- Carries a rope's pull from behind the heel to the ankle pivot and forefoot of a powered ankle brace, outer side. Datum: ankle axis; x rearward, y up, foot flat.
- Ankle: 8 mm pin at (0, 0), in a fork 10 mm wide inside. A bearing flange projects 1.5 mm from each side; shims start at 0.5 mm.
- Heel rod: 8 mm spigot at (155, -6).
- Forefoot strut on the outer face: M4 screws at (-37, 5), (-37, -7), (-54, -1); 4 mm dowels at (-26, -5), (-65, -3).
- Stops on the shank: flat faces 13 mm from the axis, rising 40° rearward and 30° forward. Travel: 45° toes-down, 30° toes-up.
- Switch roller on the shank, 60 mm out, 56° above rearward: pressed from about 6° before full toes-down, then no deeper.
- M3 lead clip at (48, -3).
- Load: 90 N m in use; at worst 1 kN across the lever at the heel. Sweat. 25 a year.

The fork leaves 10 - 2 × (1.5 + 0.5) = 6 mm, so the lever is a 6 mm plate, milled from 7075 for strength at low weight and anodised against sweat.

Its top edge is the stop surface. Both edges run tangent to a hub of 13 mm radius. The front one is level and meets the 30° face; the rear one droops 5°, so it meets the 40° face at 45°.

Depth follows the moment: 29 mm at the pivot, about 12 at the neck before the heel boss. One pocket, with a 1.5 mm floor, lightens the middle. At its front end the worst stress is 1,000 N × 89 mm over about 400 mm³, or 223 MPa, against a yield stress near 500.

The switch cam is part of the outline. A 30° ramp lifts the roller, then a 60 mm arc about the ankle holds it level to the end of travel, so the switch can't be crushed.

Dowel holes are reamed 0.02 under size for a press fit. The pin and spigot holes have a 0.3 mm lead-in.

CAD program (CadQuery, mm):

```python
"""Outer heel lever."""

import math
import cadquery as cq

HEEL = (155, -6)
PLANTAR = 45
LEVER_T, LEVER_HUB, LEVER_DROOP = 6, 13, 5
STOP_REACH = 44
WEB = 1.5  # floor of the lightening pockets
LEAD_IN = 0.3
TIGHT = 0.02  # a dowel's seat is reamed this much under size
PIN_D = 8
POCKET_R = 3.5
LEVER_NECK, LEVER_UNDERSIDE = 136, [(-64, -4, 8), (0, 25, 41), (137, -31, -20)]
LEVER_CLIP = (48, -3)
LEVER_POCKETS = [[(66, -8.5), (102, -8), (102, 0), (66, 1.5)]]
FORE_SCREWS = [(-37, 5), (-37, -7), (-54, -1)]
FORE_DOWELS = [(-26, -5), (-65, -3)]
SPIGOT_D = 8
CAM_R, CAM_DWELL, CAM_RAMP, CAM_DROP, CAM_FRONT, CAM_ROOT = 60, 5, 30, 2.5, 50, 3.5  # the dwell and the ramp's slope in degrees
ROLLER_AT = 56


def turned(point, degrees):
    c, s = math.cos(math.radians(degrees)), math.sin(math.radians(degrees))
    return point[0] * c - point[1] * s, point[0] * s + point[1] * c


def belt(circles):
    """The outline of a belt drawn anticlockwise round circles (x, y, r); a negative radius is a hollow corner."""
    ways = [math.degrees(math.atan2(b[1] - a[1], b[0] - a[0]) - math.acos((a[2] - b[2]) / math.dist(a[:2], b[:2]))) for a, b in zip(circles, circles[1:] + circles[:1])]

    def on(c, way):
        x, y = turned((c[2], 0), way)
        return c[0] + x, c[1] + y

    outline = cq.Workplane("XY").moveTo(*on(circles[0], ways[-1]))
    for k, c in enumerate(circles):
        wrap = (ways[k] - ways[k - 1]) % 360 - 360 * (c[2] < 0)
        outline = outline.threePointArc(on(c, ways[k - 1] + wrap / 2), on(c, ways[k]))
        outline = outline.lineTo(*on(circles[(k + 1) % len(circles)], ways[k]))
    return outline.close()


CAM_END = ROLLER_AT - PLANTAR + CAM_DWELL


def make_outer_heel_lever():
    neck = turned((LEVER_NECK, LEVER_HUB + 20), -LEVER_DROOP)
    ramp = turned((CAM_R - CAM_DROP, CAM_DROP / math.tan(math.radians(CAM_RAMP))), CAM_END)
    # the limit switch's cam
    cam = (
        cq.Workplane("XY")
        .moveTo(CAM_R, 0)
        .threePointArc(turned((CAM_R, 0), CAM_END / 2), turned((CAM_R, 0), CAM_END))
        .lineTo(*ramp)
        .lineTo(CAM_FRONT, ramp[1])
        .lineTo(CAM_FRONT, 0)
        .close()
        .extrude(LEVER_T)
    )
    roots = cq.selectors.BoxSelector((STOP_REACH, 0, 0), (CAM_R, LEVER_HUB, LEVER_T))
    tips = cq.selectors.BoxSelector((STOP_REACH, LEVER_HUB, 0), (CAM_R, ramp[1] + 1, LEVER_T))
    lever = (
        belt([*LEVER_UNDERSIDE, (*HEEL, 10), (*neck, -20), (0, 0, LEVER_HUB), (-48, LEVER_HUB - 16, 16)])
        .extrude(LEVER_T)
        .union(cam)
        .edges("|Z")
        .edges(roots)
        .fillet(CAM_ROOT)
        .edges("|Z")
        .edges(tips)
        .fillet(1.5)
    )
    for pocket in LEVER_POCKETS:
        lever = lever.cut(cq.Workplane("XY").polyline(pocket).close().extrude(LEVER_T - WEB).edges("|Z").fillet(POCKET_R))
    for d, place in ((PIN_D, (0, 0)), (SPIGOT_D, HEEL)):
        underside = cq.Workplane(cq.Plane((*place, 0), (1, 0, 0), (0, 0, -1)))
        lever = lever.copyWorkplane(underside).pushPoints([(0, 0)]).cskHole(d, d + 2 * LEAD_IN, 90)
    top = cq.Workplane("XY", origin=(0, 0, LEVER_T))
    for d, places in ((4, FORE_SCREWS), (4 - TIGHT, FORE_DOWELS), (3, [LEVER_CLIP])):
        lever = lever.copyWorkplane(top).pushPoints(places).hole(d)
    return lever


result = make_outer_heel_lever()
```
